This part reaches into a cassette, where 0.725 mm wafers lie 6.35 mm apart, and holds one from below by suction at a point 177 mm from the wrist's axis; its tip must get at least 190 mm out. Places are (x,y) in mm from that axis: the wrist has a 27.96 mm spigot and four M3 threads on a 35.31 mm circle at 45 degrees, and a housing on top has a seat 46.2 mm wide as far as x = 66, M2.5 threads at (61,±18), a vacuum port with a 4 × 1 O-ring at (59,−11) and a window for an M3 earthing lug at (30,2). It bears up to 2.27 kg at the suction point, should bend little under 0.45 kg, and passes 3.5 mm above a moving link; 400 a year.

Between two wafers there is 5.6 mm. A thickness of 2.5 mm leaves 3.1 mm for droop and lifting, and stainless 304 makes the most of it: stiff, conductive for the earth, and hard-wearing. The outline is laser-cut; the mill adds the vacuum path.

At the tie screws the load gives 22.3 N × 0.116 m = 2.6 N m. Without the countersinks and the channel's pocket, 26.8 mm of width remains there, at 93 MPa; yield is about 205.

The root is 46 mm wide for its seat, then flares to 60 mm. The tips end at 209 mm, round a fork of 24 mm radius. Air runs from the port in a channel 3 mm wide, cut from below, with a pocket for a thin closing strip. Above, a groove 0.4 mm deep follows the fork through 100 degrees and spreads the suction. The tie screws are countersunk below, clear of the link.

CAD program (build123d, mm):

```python
"""Blade."""

import math
from dataclasses import dataclass
from build123d import *

PITCH = {2.5: 0.45, 3: 0.5, 4: 0.7, 5: 0.8, 6: 1}
CLEARANCE = {2.5: 2.9, 3: 3.4, 4: 4.5, 5: 5.5, 6: 6.6}
COUNTERBORE = {3: 6.5, 4: 8, 5: 9.5}
WRIST_PILOT = 28
BLADE_CIRCLE = 35.31
BLADE_T = 2.5
BLADE_ROOT_W = 46
BLADE_W = 60
BLADE_TIP_W = 54
BLADE_L = 209
BLADE_FLARE, BLADE_TAPER, FORK_X, FORK_R = (70, 120), 178, 207, 24
PORT_AT, PAD_R, PAD_ARC, PAD_W, PAD_DEPTH, PORT_D = (59, -11), 30, 100, 3, 0.4, 2
CHANNEL_W, CHANNEL_DEPTH, STRIP_W, STRIP_T = 3, 1.5, 8, 0.5
BLADE_TIES = [(61, 18), (61, -18)]
BOND_AT = (30, 2)
FLIP = Rot(180, 0, 0)


def polar(radius, angle):
    return radius * math.cos(math.radians(angle)), radius * math.sin(math.radians(angle))


def circle(diameter, count, start=0, centre=(0, 0)):
    return [(centre[0] + x, centre[1] + y) for x, y in (polar(diameter / 2, start + k * 360 / count) for k in range(count))]


def on_top(z, points):
    return [Pos(x, y, z) for x, y in points]


def under(z, points):
    return [Pos(x, y, z) * FLIP for x, y in points]


@dataclass
class Holes:
    """Like holes. Each place lies on the face, with its z axis pointing out of it."""

    places: list
    d: float
    depth: float  # of the full diameter
    blind: bool = False
    tap: float = 0
    tap_depth: float = 0
    sink: float = 0  # diameter of a 90 degree countersink
    bore: tuple = (0, 0)  # diameter and depth of a counterbore
    reamed: bool = False

    def seats(self, *frames):
        """Where the heads of the screws bear."""
        return [frame * place * Pos(0, 0, -self.bore[1]) for frame in frames or [Pos()] for place in self.places]


def clear(size, places, depth, sunk=False, recess=0):
    return Holes(places, CLEARANCE[size], depth, sink=round(2.24 * size, 2) * sunk, bore=(COUNTERBORE[size], recess) if recess else (0, 0))


def tapped(size, places, depth, through=False):
    core = round(size - PITCH[size], 2)
    return Holes(places, core, depth if through else depth + 3 * PITCH[size], not through, size, depth)


def revolved(points):
    """The solid that an outline of (radius, z) sweeps about z."""
    with BuildPart() as part:
        with BuildSketch(Plane.XZ):
            Polygon(*dict.fromkeys(points), align=None)
        revolve(axis=Axis.Z)
    return part.part


def drill(holes):
    for h in holes.values():
        r = h.d / 2
        outer = h.tap / 2 or r
        mouth = [(outer, 0)]
        if h.sink:
            mouth = [(h.sink / 2, 0), (outer, outer - h.sink / 2)]
        if h.bore[1]:
            mouth = [(h.bore[0] / 2, 0), (h.bore[0] / 2, -h.bore[1]), (outer, -h.bore[1])]
        thread = [(outer, -h.tap_depth), (r, -h.tap_depth)] if h.tap and h.blind else []
        end = [(r, -h.depth), (0, -h.depth - 0.3 * h.d)] if h.blind else [(outer, -h.depth), (0, -h.depth)]
        tool = revolved([(0, 0), *mouth, *thread, *end])
        with Locations(*h.places):
            add(tool, mode=Mode.SUBTRACT)


def rounded(*corners):
    """A polygon from its corners (x, y, radius), anticlockwise."""
    with BuildSketch() as sketch:
        Polygon(*[c[:2] for c in corners], align=None)
        for x, y, radius in corners:
            if radius:
                fillet(sketch.vertices().sort_by_distance((x, y, 0))[0], radius)
    return sketch.sketch


def sharp_corners(sketch):
    """The vertices at which the outline kinks."""
    def tangent(edge, vertex):
        return edge.tangent_at(0 if (edge @ 0 - Vector(vertex)).length < 1e-4 else 1)
    meeting = lambda v: [e for e in sketch.edges() if min((e @ 0 - Vector(v)).length, (e @ 1 - Vector(v)).length) < 1e-4]
    return [v for v in sketch.vertices() if len(two := meeting(v)) == 2 and tangent(two[0], v).cross(tangent(two[1], v)).length > 0.02]


BLADE_SCREWS = circle(BLADE_CIRCLE, 4, 45)
PAD_X = FORK_X - PAD_R
BLADE_HOLES = {
    "wrist screws": clear(3, on_top(BLADE_T, BLADE_SCREWS), BLADE_T),
    "tie screws": clear(2.5, under(0, BLADE_TIES), BLADE_T, sunk=True),
    "bonding screw": tapped(3, on_top(BLADE_T, [BOND_AT]), BLADE_T, through=True),
    "ports": Holes(on_top(BLADE_T, [PORT_AT, (PAD_X, 0)]), PORT_D, BLADE_T),
}


def blade_outline():
    root, wide, tip = BLADE_ROOT_W / 2, BLADE_W / 2, BLADE_TIP_W / 2
    side = [(BLADE_FLARE[0], root, 60), (BLADE_FLARE[1], wide, 60), (BLADE_TAPER, wide, 60), (BLADE_L, tip, 0)]
    with BuildSketch() as sketch:
        add(rounded((0, -root, 0), *[(x, -y, r) for x, y, r in side], *side[::-1], (0, root, 0)))
        Circle(root)
        with Locations((FORK_X, 0)):
            Circle(FORK_R, mode=Mode.SUBTRACT)
        fillet(sharp_corners(sketch), 1.2)
    return sketch.sketch


def along_channel(width):
    with BuildSketch() as sketch:
        SlotCenterPoint((Vector(PORT_AT) + Vector(PAD_X, 0)) / 2, PORT_AT, width)
    return sketch.sketch


up = (0, 0, 1)
with BuildPart() as part:
    with BuildSketch():
        add(blade_outline())
        Circle(WRIST_PILOT / 2, mode=Mode.SUBTRACT)
    extrude(amount=BLADE_T, dir=up)
    extrude(along_channel(STRIP_W), STRIP_T, up, mode=Mode.SUBTRACT)
    extrude(along_channel(CHANNEL_W), CHANNEL_DEPTH, up, mode=Mode.SUBTRACT)
    with BuildSketch(Plane.XY.offset(BLADE_T)):  # the suction groove follows the fork
        SlotArc(Pos(FORK_X, 0) * Edge.make_circle(PAD_R, start_angle=180 - PAD_ARC / 2, end_angle=180 + PAD_ARC / 2), PAD_W)
    extrude(amount=PAD_DEPTH, dir=(0, 0, -1), mode=Mode.SUBTRACT)
    drill(BLADE_HOLES)

result = part.part
```
